This part carries a drone's printed fin and turns on an 8 mm sleeve, turned to 7.92 mm, between two plates 12 mm apart, so that the fin folds 92 degrees forward. From the pivot, forward and up with the fin upright, the fin's root is at 21 mm, where it rests on a fixed plate, and offers room from 10 to 45 mm ahead and up to 140 mm high; a fixed 5 mm pin at (14.5, −7.5) must lock it in both positions, a spring hooks on at (−20, −22) with 5 to 35 N, and the folded fin rests on a fixed 8 mm sleeve at (10.4, −46.4). Air pushes the fin sideways with 29 N at a height of 185 mm, and 24 are needed a year.

Side load on the fin bends this part across its thickness, and its pivot hole rubs on the sleeve. I laser-cut it from 6 mm 7075 and hard anodise it. That leaves 3 mm on each side for a washer. A laser-cut hole is too rough to turn on, so the laser cuts the pivot hole at 7.7 mm, not at the drawn 8 mm, and I ream it to 8 H7 before the coating. A coat of 0.03 mm takes about 0.03 mm off its diameter and leaves at least 0.05 mm of play on the sleeve.

The blade is 28 mm wide at the fin's root and narrows to 18 mm at its top, 130 mm up. A slot of 70 × 8 mm leaves about 17 mm of width at its lower end. There the load gives 29 × 128 = 3.7 N·m on 100 mm³, or 37 MPa, so the blade is far from yield.

Two 5 mm holes lie on one radius about the pivot, 92 degrees apart, at (14.5, −7.5) and (7.0, 14.8). One meets the pin with the fin up, the other with it folded. The laser cuts both at 4.7 mm, not at the drawn 5 mm, and they are plugged against the coating. Both are then reamed to 5 H7 at assembly, with the fin on each stop. The front edge at 42 mm lands on the fixed sleeve when folded. A short arm carries a 3 mm eye for the spring.

CAD program (CadQuery, mm):

```python
"""Fin tang."""

import math

import cadquery as cq

TAIL_PLATE_Z = 27
TAIL_PLATE_T = 5
TAIL_PLATE_TOP = TAIL_PLATE_Z + TAIL_PLATE_T
FIN_PIVOT, FIN_FOLD = (-850, 11), 92  # folded, the fin dips 2 degrees below level
FIN_ROOT = TAIL_PLATE_TOP - FIN_PIVOT[1]
TANG_T, TANG_R, TANG_ARM, TANG_X, TANG_TOP = 6, 14, (-20, -22), (14, 42), 130
FIN_SLEEVE_D = 8
TANG_EYE = 3
FIN_PIN_AT = (14.5, -7.5)
FIN_PIN_HOLES = {"cheek": 5, "tang": 5, "case": 5.5, "deck": 7}


def tang_blade():
    return (
        cq.Workplane("XY")
        .polyline([(0, -TANG_R), (16, -12.5), (TANG_X[1], 6), (TANG_X[1], TANG_TOP),
                   (TANG_X[0] + 10, TANG_TOP), (TANG_X[0], FIN_ROOT), (0, FIN_ROOT - 1)])
        .close()
        .extrude(TANG_T / 2, both=True)
        .edges("|Z").edges(">Y").fillet(4)
    )


def turned(point, angle):
    a = math.radians(angle)
    x, y = point
    return (x * math.cos(a) - y * math.sin(a), x * math.sin(a) + y * math.cos(a))


TANG_PIN_HOLES = [turned(FIN_PIN_AT, angle) for angle in (0, FIN_FOLD)]  # upright and folded


def make_fin_tang():
    hub = cq.Workplane("XY").circle(TANG_R).extrude(TANG_T / 2, both=True)
    arm = (
        cq.Workplane("XY")
        .center(TANG_ARM[0] / 2, TANG_ARM[1] / 2)
        .slot2D(math.hypot(*TANG_ARM) + 9, 9, math.degrees(math.atan2(TANG_ARM[1], TANG_ARM[0])))
        .extrude(TANG_T / 2, both=True)
    )
    holes = (
        cq.Workplane("XY")
        .circle(FIN_SLEEVE_D / 2)
        .pushPoints([TANG_ARM]).circle(TANG_EYE / 2)
        .pushPoints(TANG_PIN_HOLES).circle(FIN_PIN_HOLES["tang"] / 2)
        .pushPoints([(TANG_X[1] - 10, TANG_TOP - 42)]).slot2D(70, 8, 90)
        .extrude(TANG_T, both=True)
    )
    return tang_blade().union(hub).union(arm).cut(holes)


result = make_fin_tang()
```
